Fifty times a year we need the left half of a tabletop robot's base housing, which people touch and lift by, in dry rooms. Measured from the turning axis and the table (x to this side, y back, z up, mm), it slides from the side over a floor plate 142 x 168 x 4 at z = 3 to 7, centred on y = 6, with its corners cut off by 26 along x and 19.5 along y, takes M3 screws from below at (56.5, ±56.5), (12, -71.5) and (12, 83.5), and meets the other half at x = 0, where 4 mm dowels stand out 7 at z = 72, y = -81.5 and 93.5; the two halves may differ by 0.43 in length. It must clear a bearing arch 49 to the side and 94 high, pass a 33 mm turning post under a collar whose foot is at z = 108, frame a speaker grille whose outer face is at x = 71.4, 81 wide up to z = 45.5 and 98 wide below z = 28, and trap half of a 78 x 21 x 2 connector panel, its outer face at y = 110.3 and its middle at z = 46. Oak veneer 0.6 thick is glued to the housing's crown and side.

At 50 a year the shell is printed in PETG, with 2.5 mm walls. It lies on its flat side, open half up. The bevel between side and crown moves 18 mm outward over 28 mm of height, 33° from upright, so it needs no support.

The crown is at z = 106, 2 mm under the collar, or 1.4 with the veneer on it, and the side at x = 74, which leaves 2.6 mm of wall outside the grille. The grille's opening is 76 wide and reaches z = 43, so the wall laps its edges by 2.5 or more.

Ledges 7 mm high stand on the floor plate and hold the heat-set inserts. The front dowel enters a 4.2 mm hole and sets the position. The rear one enters a slot, 4.2 x 5.2, which takes up 0.6 mm each way, more than the prints' 0.43. A groove with 0.3 mm of play at the edges and 0.2 on each face traps the connector panel, and three slots low in the rear wall let warm air out.

The part in FreeCAD (millimetres):

```python
"""Left shell, at negative x: here x points to the other half. The front dowel locates it; the rear one lies in a slot, which sets the height and takes up the prints' difference in length."""

import FreeCAD as App
import Part
from FreeCAD import Vector
from math import atan2, cos, hypot, pi, sin, tan

WALL = 2.5
PLAY, LEAD_IN = 0.3, 0.5  # clearance of printed pieces, and the chamfer on seats
INSERT_D = 4
INSERT_BOSS = 9
DOWEL_D = 4
DOWEL_L = 14
BASE_Y = 6  # its middle lies behind the pan axis
BASE_TOP, BASE_HALF, CROWN_HALF = 106, 74, 46
NOSE, TOE, KNEE, KNEE_R = 107, 87, 68, 28  # from the middle
BAND = (36, 56)  # the upright black band
BEVEL = 18  # the sides' outline lies this far inside the crown's
SEAM_EDGE = 0.4
INSET_HALF, INSET_TOP = 38, 43
FLOOR_Z, FLOOR_T = 3, 4
FLOOR_TOP = FLOOR_Z + FLOOR_T
FLOOR_HALF, FLOOR_CORNER = (71, 84), (26, 19.5)
LEDGE_Y, LEDGE_H, LUG_X, LUG_Y = 73, 7, 52, 50  # what the shells stand on the floor plate with
SHELL_SCREWS = [(56.5, -56.5), (56.5, 56.5), (12, BASE_Y - 77.5), (12, BASE_Y + 77.5)]
SHELL_DOWELS = [(BASE_Y - 87.5, 72), (BASE_Y + 87.5, 72)]  # front, rear
DOWEL_ROOM, DOWEL_SLOT = (DOWEL_D + 0.2, DOWEL_L / 2 + 1), 1  # their holes in the left shell; the rear one is this much longer than wide
REAR_VENT_X, REAR_VENT_Z, REAR_VENT_W = (8, 40), (17, 22, 27), 2.5
REAR_Y, REAR_Z = BASE_Y + NOSE - WALL - 0.2, sum(BAND) / 2  # outer face of the rear panel
REAR_PANEL, REAR_WINDOW = (78, 21, 2), (72, 16)
SIDE_WALL = 2.6  # thirteen layers
GRILLE_X = BASE_HALF - SIDE_WALL
POST_HOLE = 37
X, Y, Z = Vector(1, 0, 0), Vector(0, 1, 0), Vector(0, 0, 1)


def block(x, y, z):
    """A box between two values on each axis."""
    return Part.makeBox(abs(x[1] - x[0]), abs(y[1] - y[0]), abs(z[1] - z[0]), Vector(min(x), min(y), min(z)))


def slot(centre, along, length, width):
    """The upright outline of a slot; the length is between the centres of its ends."""
    a, b = centre - along * (length / 2), centre + along * (length / 2)
    out, up = along * (width / 2), Z * (width / 2)
    return Part.Wire([
        Part.LineSegment(a - up, b - up).toShape(),
        Part.Arc(b - up, b + out, b + up).toShape(),
        Part.LineSegment(b + up, a + up).toShape(),
        Part.Arc(a + up, a - out, a - up).toShape(),
    ])


UNDERCUT = atan2(NOSE - TOE, BAND[0] - FLOOR_Z)  # from upright
BROW = atan2(NOSE - KNEE, BASE_TOP - BAND[1])  # from upright


def base_profile(x, inset):
    """The base from the side: undercut, band, slope and a rounded knee at each end."""
    turn, r = pi / 2 - BROW, KNEE_R - inset
    knee_y, knee_z = KNEE - KNEE_R * tan(turn / 2), BASE_TOP - KNEE_R  # the middle of the rounding
    end = [(TOE - inset / cos(UNDERCUT), FLOOR_Z), (NOSE - inset, BAND[0] + inset * tan(UNDERCUT / 2)),
           (NOSE - inset, BAND[1] - inset * tan(BROW / 2))]
    end += [(knee_y + r * sin(a), knee_z + r * cos(a)) for a in (turn, turn / 2, 0)]
    p = [Vector(x, BASE_Y + y, z) for y, z in end] + [Vector(x, BASE_Y - y, z) for y, z in end[::-1]]
    return Part.Wire(
        Part.makePolygon(p[:4]).Edges
        + [Part.Arc(*p[3:6]).toShape(), Part.LineSegment(p[5], p[6]).toShape(), Part.Arc(*p[6:9]).toShape()]
        + Part.makePolygon(p[8:] + p[:1]).Edges
    )


def floor_outline(grow=0):
    (x, y), (dx, dy) = (FLOOR_HALF[0] + grow, FLOOR_HALF[1] + grow), FLOOR_CORNER
    side = [(x - dx, -y), (x, dy - y), (x, y - dy), (x - dx, y)]
    points = [Vector(u, BASE_Y + v, FLOOR_Z) for u, v in side] + [Vector(-u, BASE_Y - v, FLOOR_Z) for u, v in side]
    return Part.Face(Part.makePolygon(points + points[:1]))


def base_shell():
    """The right half, without its dowel holes."""
    slope = BEVEL / (BASE_HALF - CROWN_HALF)
    bevel_wall = WALL * hypot(1, slope)
    inside = ((-1, WALL), (CROWN_HALF - (bevel_wall - WALL) / slope, WALL), (GRILLE_X, BEVEL - WALL * slope + bevel_wall))
    outside = ((0, SEAM_EDGE), (SEAM_EDGE, 0), (CROWN_HALF, 0), (BASE_HALF, BEVEL))
    ledge, (panel_w, panel_h, panel_t) = (FLOOR_TOP, FLOOR_TOP + LEDGE_H), REAR_PANEL

    room = Part.makeLoft([base_profile(x, inset) for x, inset in inside], True, True)
    for s in (-1, 1):
        room = room.cut(block((-1, BASE_HALF), (BASE_Y + s * LEDGE_Y, BASE_Y + s * NOSE), ledge))
        room = room.cut(block((LUG_X, BASE_HALF), (s * LUG_Y, s * NOSE), ledge))
    for y, z in SHELL_DOWELS:
        room = room.cut(Part.makeCylinder(INSERT_BOSS / 2, BASE_HALF, Vector(-1, y, z), X))
    # the frame that the rear panel slides into
    room = room.cut(block((-1, BASE_HALF), (REAR_Y - panel_t - WALL, REAR_Y + 1),
                          (REAR_Z - panel_h / 2 - WALL, REAR_Z + panel_h / 2 + WALL)))

    shell = Part.makeLoft([base_profile(x, inset) for x, inset in outside], True, True)
    shell = shell.cut(room)
    shell = shell.cut(floor_outline(PLAY).extrude(Z * FLOOR_T))
    shell = shell.cut(block((GRILLE_X, BASE_HALF), (-INSET_HALF, INSET_HALF), (0, INSET_TOP)))
    shell = shell.cut(Part.makeCylinder(POST_HOLE / 2, 2 * WALL, Vector(0, 0, BASE_TOP - 2 * WALL)))
    w, h = REAR_WINDOW
    shell = shell.cut(block((-w / 2, w / 2), (REAR_Y - 6, REAR_Y + 6), (REAR_Z - h / 2, REAR_Z + h / 2)))
    w, h = panel_w + 2 * PLAY, panel_h + 2 * PLAY
    shell = shell.cut(block((-w / 2, w / 2), (REAR_Y - panel_t - 0.2, REAR_Y + 0.2), (REAR_Z - h / 2, REAR_Z + h / 2)))
    for z in REAR_VENT_Z:
        vent = slot(Vector(sum(REAR_VENT_X) / 2, BASE_Y + NOSE, z), X,
                    REAR_VENT_X[1] - REAR_VENT_X[0] - REAR_VENT_W, REAR_VENT_W)
        shell = shell.cut(Part.Face(vent).extrude(Y * (TOE - NOSE)))
    for x, y in SHELL_SCREWS:
        shell = shell.cut(Part.makeCylinder(INSERT_D / 2, LEDGE_H, Vector(x, y, FLOOR_TOP)))
    return shell


width, depth = DOWEL_ROOM
front, rear = [Vector(0, y, z) for y, z in SHELL_DOWELS]
shell = base_shell().mirror(Vector(0, 0, 0), X)
shell = shell.cut(Part.makeCylinder(width / 2, depth, front, -X))
shell = shell.cut(Part.makeCone(width / 2 + LEAD_IN, width / 2, LEAD_IN, front, -X))
# the slot, and its lead-in
shell = shell.cut(Part.Face(slot(rear, Y, DOWEL_SLOT, width)).extrude(X * -depth))
shell = shell.cut(Part.makeLoft([slot(rear, Y, DOWEL_SLOT, width + 2 * LEAD_IN),
                                 slot(rear - X * LEAD_IN, Y, DOWEL_SLOT, width)], True, True))

result = shell.removeSplitter()
Part.show(result)
```
